- Driven leg of a walking toy; it swings 6 degrees each way, 90 times a minute.
- Datum: hip axis (along x) at y = z = 0; y backward, z up, x outward from the toy's middle.
- Hip: fixed stud, free between x = 19.8 and 23.4, where it narrows from 4.41 to 4.34 mm.
- Crank pin: 4.4 mm, circling at radius 2 about y = 3, z = -19, over the same x.
- Arm lever: 4 mm pin at radius 9 about y = 11, z = 32.3, pointing at the hip. The pin enters from outside to x = 20.2, and the leg swings the arm.
- Boot: bearing holes of 3.58 mm at y = 0, z = -56, with faces at x = 27.5 ± 3.85.
- From z = -29 to -44 keep within x = 23.8 to 31.2 and y = 4.1 to 9.2; another link moves behind.
- Load: up to 52 N from the crank pin with the boot held, near the end of a swing.
- 100,000 a year.

Two pins slide in this leg and two bearings turn on it, so it is moulded in acetal, which needs no bushes.

The upper part is a plate 3.2 mm thick. It has a 4.55 mm hole for the hip, a slot 4.6 mm wide for the crank pin and one 4.2 mm wide for the arm's pin. Each slot points at the hip, so its pin moves along it freely and pushes only across it.

Below, the leg steps outward to a post 7 mm wide and 4.4 mm deep, nearly all the room there is. With the boot held, the ankle sees 52 x 19.1/56 = 18 N. At the top of the triangular pockets in its front, 26 mm up, 3.6 mm of depth remain, and the stress is 31 MPa.

Under the crank's slot a haunch of 2.5 mm stiffens the step, cored by a 2 mm hole to keep the wall even. Two trunnions of 3.4 mm carry the boot.

The part in CadQuery (millimetres):

```python
"""Left leg, drawn where it stands in the toy: the hip axis, the brief's datum, is at y = -11, z = 86 here; x is the same."""

import math
import cadquery as cq

CORE_DRAFT = 0.6
GEAR_Y, CRANK_Z = -8, 67
THROW = 2
PIVOT = 4.4
PIVOT_PLAY = 0.15
LINK_X, LINK_THICK, LINK_PLAY = 20, 3.2, 0.2
LINK_MID, PIVOT_END = LINK_X + LINK_THICK / 2, LINK_X + LINK_THICK + LINK_PLAY
BOOT_X, BOOT_Y = 27.5, -3
LEG_Y = -11
HIP_Z = 86
ANKLE_Z = 30
YOKE_SPAN = math.hypot(GEAR_Y - LEG_Y, HIP_Z - CRANK_Z)
CRANK_ANGLE = math.atan2(GEAR_Y - LEG_Y, HIP_Z - CRANK_Z)  # from straight down: in line with the hip, at the middle of a stride
POST_HALF, POST_DEEP = 3.5, 6.8  # across; both links from front to back
LEG_DEEP = 4.4
LEG_KNEE = 4
WEB_THICK = 3.2
HAUNCH, HAUNCH_CORE, HAUNCH_CORE_AT = 2.5, 2, (-4.7, 59.7)  # under the crank's slot, cored from the inner side
POST_LOW, POST_HIGH, FLARE_HIGH, WEB_HIGH, WEB_END = 41.5, 57.5, 61, 66, 81  # the straight post, its flare to the link, and the web that runs out up the link
TRUSS_LOW, TRUSS_HIGH, TRUSS_RIB, TRUSS_DEEP = 47.5, 56, 1.2, 0.8
ANKLE_HUB = 5.2
ANKLE_PIN = 3.4
TRUNNION_END = 6.5
ANKLE_FACE = POST_HALF + 0.35
SHOULDER_Z = 118.3
LEVER_LONG = 9
LEVER_PIN = 4


def rod(at, d, start, end):
    """A round body along X, of diameter d at start, narrowing by the draft toward end."""
    long = abs(end - start)
    cone = cq.Solid.makeCone(
        d / 2,
        d / 2 - long * math.tan(math.radians(CORE_DRAFT)),
        long,
        cq.Vector(start, *at),
        cq.Vector(math.copysign(1, end - start), 0, 0),
    )
    return cq.Workplane(obj=cone)


ARM_SPAN = math.hypot(LEG_Y, SHOULDER_Z - HIP_Z)
LEVER_ANGLE = math.atan2(SHOULDER_Z - HIP_Z, -LEG_Y)  # below the level, forward: the lever points at the hip
TO_CRANK = cq.Vector(math.sin(CRANK_ANGLE), -math.cos(CRANK_ANGLE))
TO_SHOULDER = cq.Vector(math.cos(LEVER_ANGLE), math.sin(LEVER_ANGLE))
HIP = cq.Vector(LEG_Y, HIP_Z)
LEVER_TIP = HIP + TO_SHOULDER * (ARM_SPAN - LEVER_LONG)


def stadium(a, b, wide):
    """A slot in the plane of a link, from a to b."""
    middle, along = (a + b) * 0.5, b - a
    return (
        cq.Workplane("YZ", origin=(LINK_X, 0, 0))
        .moveTo(middle.x, middle.y)
        .slot2D(along.Length + wide, wide, math.degrees(math.atan2(along.y, along.x)))
    )


def make_post():
    """The leg's share of the post: a deep bar from the ankle's trunnions, through the boot's cuff and the underside of the toy's belly, and up the link. It is widest at its parting, for draft."""
    front = BOOT_Y - POST_DEEP / 2
    rear = front + LEG_DEEP
    inner, outer = BOOT_X - POST_HALF, BOOT_X + POST_HALF
    lean = math.sin(math.radians(CORE_DRAFT))
    knee = (2 * LEG_Y + (front + rear) / 2) / 3
    top_y = LEG_Y + 3.5
    # from the flare to the web, the front stands forward where it meets the link
    rows = [
        # z, front, rear, inner, parting, outer, haunch
        (ANKLE_Z, LEG_Y - LEG_KNEE / 2, LEG_Y + LEG_KNEE / 2, inner, BOOT_X, outer, 0),
        (ANKLE_Z + 4, knee - LEG_KNEE / 2, knee + LEG_KNEE / 2, inner, BOOT_X, outer, 0),
        (POST_LOW, front, rear, inner, BOOT_X, outer, 0),
        (POST_HIGH, front, rear, inner, BOOT_X, outer, 0),
        (FLARE_HIGH, front, rear, LINK_X, LINK_MID, outer, HAUNCH),
        (WEB_HIGH, front, rear, LINK_X, LINK_MID, outer, HAUNCH),
        (WEB_END, top_y - WEB_THICK / 2, top_y + WEB_THICK / 2, LINK_X, LINK_MID, PIVOT_END + 0.5, 0),
    ]
    sections = []
    for z, y0, y1, x0, mid, x1, haunch in rows:
        near, far = lean * (mid - x0), lean * (x1 - mid)
        corners = [
            (x0, y0 + near - haunch, z),
            (mid, y0 - haunch, z),
            (x1, y0 + far, z),
            (x1, y1 - far, z),
            (mid, y1, z),
            (x0, y1 - near, z),
        ]
        sections.append(cq.Wire.makePolygon(corners, close=True))
    bar = cq.Workplane(obj=cq.Solid.makeLoft(sections, True))

    ankle = (LEG_Y, ANKLE_Z)
    for s in (1, -1):
        bar = bar.union(rod(ankle, ANKLE_HUB, BOOT_X, BOOT_X + s * (ANKLE_FACE - 0.15)))
        bar = bar.union(rod(ankle, ANKLE_PIN + 0.1, BOOT_X, BOOT_X + s * TRUNNION_END))
    for s in (1, -1):
        bar = bar.cut(rod(ankle, 1.5, BOOT_X + s * (TRUNNION_END + 0.1), BOOT_X))

    left, right, slant = inner + TRUSS_RIB, outer - TRUSS_RIB, TRUSS_RIB / 2
    truss = (
        [(left, TRUSS_LOW + 3 * slant), (right - slant, TRUSS_HIGH), (left, TRUSS_HIGH)],
        [(left + slant, TRUSS_LOW), (right, TRUSS_LOW), (right, TRUSS_HIGH - 3 * slant)],
    )
    for pocket in truss:
        profile = cq.Sketch().polygon([*pocket, pocket[0]]).vertices().fillet(0.3)
        bar = bar.cut(
            cq.Workplane("XZ", origin=(0, front - 0.1, 0))
            .placeSketch(profile)
            .extrude(-(TRUSS_DEEP + 0.1), taper=2)
        )
    return bar


def make_left_leg():
    """It swings on its hip. The crank pin runs in its lower slot, and the pin of the arm's lever in the upper one"""
    yoke = [HIP + TO_CRANK * (YOKE_SPAN + s * (THROW + 0.3)) for s in (-1, 1)]
    fork = [LEVER_TIP + TO_SHOULDER * past for past in (-0.3, 0.8)]
    slot_deep = 2 * LINK_THICK + 2 * POST_HALF
    hole = PIVOT + PIVOT_PLAY
    return (
        stadium(HIP, yoke[1], 9)
        .extrude(LINK_THICK)
        .union(stadium(HIP, fork[1], 8.2).extrude(LINK_THICK))
        .union(make_post())
        .cut(rod(HAUNCH_CORE_AT, HAUNCH_CORE, LINK_X - 1, BOOT_X + 1))
        .cut(stadium(*yoke, PIVOT + 0.2).extrude(slot_deep, taper=-CORE_DRAFT))
        .cut(stadium(*fork, LEVER_PIN + 0.2).extrude(slot_deep, taper=-CORE_DRAFT))
        .copyWorkplane(cq.Workplane("ZY", origin=(LINK_X, LEG_Y, HIP_Z)))
        .cskHole(hole, hole + 2 * 0.3, 90, depth=PIVOT_END - LINK_X)
    )


result = make_left_leg()
```
